Cameras of up to 3 kg hang under a drone on a quick-release shoe made for a dovetail slot 41 mm wide at the top, 35 mm at the mouth and 12 mm deep. This part receives it from behind, 300 a year. Its top lies against a 2.5 mm plate with 3.4 mm holes at x = ±17, 7 and 55 mm behind the shoe's front stop. The stop is a flange-head M4 screw on the front face, 6 mm below the plate. A contact block of 35 x 10 mm faces the shoe 22 mm behind the stop, its leads going up through the plate. Seen from the front, an M4 clamping screw on the right and an M5 spring plunger on the left press or enter the shoe 12 mm behind the stop and 13 mm below the plate. Hard landings reach 3 g. Users fit it by feel, outdoors.

The section is constant, so I have it extruded in 6061-T6 and sawn to 62 mm. The slot's flanks and roof are then milled, because an extrusion isn't true enough for a shoe that must slide and not rattle. Anodising guards the surface.

At 3 g the payload pulls 3 x 9.81 x 3 = 88 N. The flanks lean only 14 degrees, so they wedge: each jaw is pushed outward with 44 / tan 14° = 176 N. Halfway down the flank that bends the 3.5 mm jaw root by about 8 MPa, which is harmless. Where the side screws enter, the jaws are 4.4 mm thick.

The top is 9.5 mm thick, which gives depth for four M3 threads from the plate and the M4 thread for the stop. Between them a pocket leaves a 2 mm web and saves about 16 g. A window in front of it holds the contact block.

At the rear the slot flares by 1.5 mm all round, so the shoe finds its way in by feel.

CAD program (CadQuery, mm):

```python
"""Dovetail."""

import math
import cadquery as cq

TAP_DRILL = {2.5: 2.05, 3: 2.5, 4: 3.3, 5: 4.2}
RUN_OUT = 2.5  # drilled depth under a blind thread
SIDES = (1, -1)
DOVETAIL_L = 62
DOVETAIL_HALF = 24
DOVETAIL_T = 9.5
DOVETAIL_WEB = 2
JAW_H = 12
DOVETAIL_ROOT, DOVETAIL_MOUTH, DOVETAIL_SCREWS = 20.5, 17.5, [(s * 17, y) for s in SIDES for y in (7, 55)]
JAW_SCREW_Y, JAW_SCREW_Z, END_STOP_Z, END_STOP_THREAD = 12, -13, -6, 9
PLUNGER_D = 5
DOVETAIL_POCKET, DOVETAIL_FLARE, FLARE_R = (30, 50), 1.5, 0.3
CONTACT_Y = 22
CONTACT = (35, 10)


def symmetric(half):
    """A whole outline from its right half, given from front to rear."""
    return [*half, *((-x, y) for x, y in reversed(half))]


def pocket(length, width, y, depth, radius):
    """A round-cornered pocket, cut down from the top face."""
    return (
        cq.Workplane("XY", origin=(0, y, 0))
        .rect(length, width)
        .extrude(-depth)
        .edges("|Z")
        .fillet(radius)
    )


def dovetail_section():
    return symmetric([
        (DOVETAIL_HALF, 0),
        (DOVETAIL_HALF, JAW_SCREW_Z - 3),
        (DOVETAIL_MOUTH + 2, -DOVETAIL_T - JAW_H),
        (DOVETAIL_MOUTH, -DOVETAIL_T - JAW_H),
        (DOVETAIL_ROOT, -DOVETAIL_T),
    ])


def dovetail_slot(grown):
    """The slot's section, grown all round and carried on past the jaws."""
    lean, depth = math.atan2(DOVETAIL_ROOT - DOVETAIL_MOUTH, JAW_H), JAW_H + 5
    root = DOVETAIL_ROOT + grown / math.cos(lean)
    points = symmetric([
        (root - depth * math.tan(lean), -DOVETAIL_T - depth),
        (root + grown * math.tan(lean), grown - DOVETAIL_T),
    ])
    section = cq.Sketch().polygon([*points, points[0]]).vertices(">Y").fillet(grown + FLARE_R).reset()
    return section.moved(cq.Location(cq.Vector(0, 0, DOVETAIL_FLARE - grown - DOVETAIL_L)))


dovetail = cq.Workplane("XZ").polyline(dovetail_section()).close().extrude(-DOVETAIL_L)

flare = (
    cq.Workplane("XZ")
    .placeSketch(dovetail_slot(-0.2), dovetail_slot(DOVETAIL_FLARE))
    .loft(ruled=True)
)
dovetail = dovetail.cut(flare)

dovetail = dovetail.cut(
    pocket(
        2 * DOVETAIL_ROOT,
        DOVETAIL_POCKET[1] - DOVETAIL_POCKET[0],
        sum(DOVETAIL_POCKET) / 2,
        DOVETAIL_T - DOVETAIL_WEB,
        4.5,
    )
)
dovetail = dovetail.cut(pocket(CONTACT[0] + 0.2, CONTACT[1] + 0.2, CONTACT_Y, DOVETAIL_T, 2.6))

dovetail = dovetail.cut(cq.Workplane("XY").pushPoints(DOVETAIL_SCREWS).circle(3 / 2).extrude(-DOVETAIL_T))

# A blind thread and the drilled run-out beneath it.
for d, depth in ((4, END_STOP_THREAD), (TAP_DRILL[4], END_STOP_THREAD + RUN_OUT)):
    dovetail = dovetail.cut(cq.Workplane("XZ", origin=(0, 0, END_STOP_Z)).circle(d / 2).extrude(-depth))

for s, d in zip(SIDES, (4, PLUNGER_D)):
    dovetail = dovetail.cut(
        cq.Workplane("YZ", origin=(0, JAW_SCREW_Y, JAW_SCREW_Z)).circle(d / 2).extrude(s * DOVETAIL_HALF)
    )

result = dovetail
```
